The left side of an exoskeleton's back rest needs a soft but springy wing that holds the user's flank and anchors the waist corset. Measure x forward from the back plate, y to the left from the spine, z up from the hip axis.

It fastens to the side of a metal rail, whose cloth-covered face lies at y = 115. The rail has M4 threads at x = 7.5 and z = 140, 200 and 260. The corset's flap slides along its outside, at y = 150, from x = 64 forward. Two corset straps are sewn to it at z = 145 and 250, and pull forward with about 120 N each.

The user's arms work crutches past its front edge. It touches clothing and takes sweat. 25 a year.

From the rail at y = 115 the wing must come out to the flap at y = 150. It runs forward along the rail, turns out by 46° and turns forward again, ending at x = 86. The flap then overlaps it by 22 mm. The slanted run between the bends is where the strap tabs are sewn.

Padded fabric 5 mm thick keeps this shape when empty and still yields to the body; a rigid shell would press on the ribs. The two straps pull with 240 N together on three 4.5 mm screw holes. Soft fabric hands each pull to the nearest screws: about 110 N to the lowest, 30 N to the middle one and 100 N to the highest. Large washers spread that.

The wing stands from z = 120 to 450 at the rear. Its top falls to 405 in front, to leave room for the arm. It is cut flat with sealed edges and then shaped over a form, which needs no costly tool.

The model, in FreeCAD:

```python
"""Side wing left. Here x counts from the hip axis, 148 mm ahead of the back plate's front face."""

import math
import FreeCAD as App
import Part
from FreeCAD import Vector

Y = Vector(0, 1, 0)
Z = Vector(0, 0, 1)
CLEAR = {2: 2.4, 2.5: 2.9, 3: 3.4, 4: 4.5, 5: 5.5, 6: 6.6}
BACK_X = -151
BACK_T = 3
BACK_W = 122
BACK_FRONT = BACK_X + BACK_T
WING_SCREW_X, WING_SCREWS = 7.5, (140, 200, 260)
WING_END = 120
WING_TOP = (450, 405)
WING_T, WING_PATH = 5, [(BACK_FRONT, 117.5), (-126, 117.5, 20), (-97, 147.5, 25), (-62, 147.5)]


def polar(r, angle, about=(0, 0)):
    return about[0] + r * math.cos(math.radians(angle)), about[1] + r * math.sin(math.radians(angle))


def heading(a, b):
    return math.degrees(math.atan2(b[1] - a[1], b[0] - a[0]))


def trace(points, closed=False):
    """Lines through points (x, y) or (x, y, corner radius)."""
    spots, corners, edges = [Vector(p[0], p[1], 0) for p in points], [], []
    for k, p in enumerate(spots):
        if len(points[k]) == 2:
            corners.append((p, None, p))
            continue
        a = (spots[k - 1] - p).normalize()
        b = (spots[(k + 1) % len(spots)] - p).normalize()
        r = points[k][2]
        half = math.acos(a.dot(b)) / 2
        reach = r / math.tan(half)
        middle = p + (a + b).normalize() * (r / math.sin(half) - r)
        corners.append((p + a * reach, middle, p + b * reach))
    for k, (start, middle, end) in enumerate(corners):
        if middle is not None:
            edges.append(Part.Arc(start, middle, end).toShape())
        if closed or k + 1 < len(corners):
            edges.append(Part.LineSegment(end, corners[(k + 1) % len(corners)][0]).toShape())
    return edges


def outline(*points):
    return Part.Face(Part.Wire(trace(points, True)))


def beside(path, gap):
    """The path that runs gap to the left of this one."""
    ways, out = [heading(a, b) for a, b in zip(path, path[1:])], []
    for p, a, b in zip(path, ways[:1] + ways, ways + ways[-1:]):
        turn = (b - a + 180) % 360 - 180
        out.append((*polar(gap / math.cos(math.radians(turn / 2)), a + turn / 2 + 90, p), *(r - math.copysign(1, turn) * gap for r in p[2:])))
    return out


def strip(path, t):
    """The edge of a bent sheet, strap or pad whose middle follows the path."""
    a, b = beside(path, t / 2), beside(path, -t / 2)
    return outline(*b, *a[::-1])


def station(edges, distance):
    """The point and the direction at a distance along a row of lines and arcs."""
    for edge in edges[:-1]:
        if distance <= edge.Length:
            break
        distance -= edge.Length
    else:
        edge = edges[-1]
    u = edge.FirstParameter + (edge.LastParameter - edge.FirstParameter) * distance / edge.Length
    return edge.valueAt(u), edge.tangentAt(u)


def slant(path, t, start, end):
    """The space above a line of a standing band's flat blank."""
    edges, sections = trace(path), []
    length = sum(edge.Length for edge in edges)
    for k in range(-1, 18):
        u = min(max(k / 16, 0), 1)
        p, ahead = station(edges, u * length)
        p = p + ahead * ((k / 16 - u) * length) + Z * (start + (end - start) * k / 16)
        across = Z.cross(ahead) * (t / 2 + 2)
        up = Z * 250
        sections.append(Part.makePolygon([p - across, p + across, p + across + up, p - across + up, p - across]))
    return Part.makeLoft(sections, True, False, False, 8)


wing = strip(WING_PATH, WING_T)
wing.translate(Z * WING_END)
wing = wing.extrude(Z * (WING_TOP[0] + 10 - WING_END))
wing = wing.cut(slant(WING_PATH, WING_T, *WING_TOP))
for z in WING_SCREWS:
    wing = wing.cut(Part.makeCylinder(CLEAR[4] / 2, 2 * BACK_W, Vector(BACK_FRONT + WING_SCREW_X, -BACK_W, z), Y))

result = wing
Part.show(result)
```
